Lowest bar of the cage round a bait boat's propeller, on the centre line. It turns weed stems and stones aside.

- Datum: underside of the aft hoop, at the middle of its width.
- Two stainless hoops, each 8 mm wide, cross it at 0 and 36 mm forward, at the same height. The bar joins them from below.
- Its front end goes into a slot in the keel, 3.1 mm wide, 122 mm forward and 46.5 mm up. It must end inside the slot.
- Worst knock: the boat drives ahead with 33 N into a stem that meets the bar halfway between front hoop and keel.
- Fresh water, always wet.
- 300 a year.

The bar has to lie flat under both hoops and then climb to the keel without an edge that holds weed. One wire with one bend does that. Stainless 304 resists the water and welds to the hoops.

The wire is 2.5 mm thick, which fits the 3.1 mm slot. It starts flush with the aft hoop's edge, runs straight under both hoops and bends up by 32° just ahead of the front one, with a 6 mm radius. The slope lets stems slide down and under.

A stem that can slide presses only square to the wire, so to hold back 33 N it presses with up to 33 / sin 32° = 62 N. Held at the hoop and propped in the slot over 95 mm, the wire sees 3/16 x 62 x 95 = 1104 N mm, or about 720 MPa. Soft 304 yields at 205 to 215 MPa, so the bar as drawn will bend in the worst knock. Before it is made, the wire must grow to 4 mm, which brings the stress down to 176 MPa, and the slot to 4.6 mm, with its roof touching the wire.

The part in build123d (millimetres):

```python
"""Guard rib. The origin is the middle of the wire's aft end, 4 mm aft of the datum and 1.25 mm below it; X points forward, Z up."""

from math import atan2, cos, degrees, hypot, radians, sin, tan
from build123d import *

KEEL_AFT_Z, KEEL_Z, RAMP_X = 147, 128, (122, 218)  # the keel deepens ahead of the propeller
PROP_AT = (88, 0, 119.5)
HOOP_R = 29
HOOP_T = 2.5
RIB_D, RIB_R, RIB_PITCH = 2.5, 6, 21.5  # the pitch is measured round the hoops, from the bottom
RIB_X, RIB_TIP_Y, RIB_SUNK = (68, 117, 194), (0, 7, 13, 19), 1.8  # aft end, bend and tip; each tip lies sunk in its slot in the keel, so that nothing can hook on it


def slope(angle):
    return tan(radians(angle))


def ramp_z(x):
    """The height of the keel's outside where it falls, ahead of the propeller."""
    return KEEL_AFT_Z - (x - RAMP_X[0]) * slope(RAMP_FALL)


def rib_line(k, side=1):
    """Aft end, bend and tip of the guard's rib number k, counted from the bottom of the hoops."""
    r = HOOP_R + HOOP_T + RIB_D / 2
    angle = min(k * RIB_PITCH / r, radians(90))
    y, z = side * r * sin(angle), PROP_AT[2] - r * cos(angle) + k * RIB_PITCH - angle * r
    return Vector(RIB_X[0], y, z), Vector(RIB_X[1], y, z), Vector(RIB_X[2], side * RIB_TIP_Y[k], ramp_z(RIB_X[2]) + RIB_SUNK)


RAMP_FALL = degrees(atan2(KEEL_AFT_Z - KEEL_Z, RAMP_X[1] - RAMP_X[0]))


def rib_path(k):
    aft, bend, tip = rib_line(k)
    with BuildLine(Plane.XZ) as path:
        FilletPolyline((0, 0), (bend.X - aft.X, 0), (tip.X - aft.X, hypot(tip.Y - aft.Y, tip.Z - aft.Z)), radius=RIB_R)
    return path.wire()


path = rib_path(0)
d = RIB_D

with BuildPart() as p:
    with BuildSketch(Plane(path @ 0, z_dir=path % 0)):
        Circle(d / 2)
    sweep(path=path)

result = p.part
```
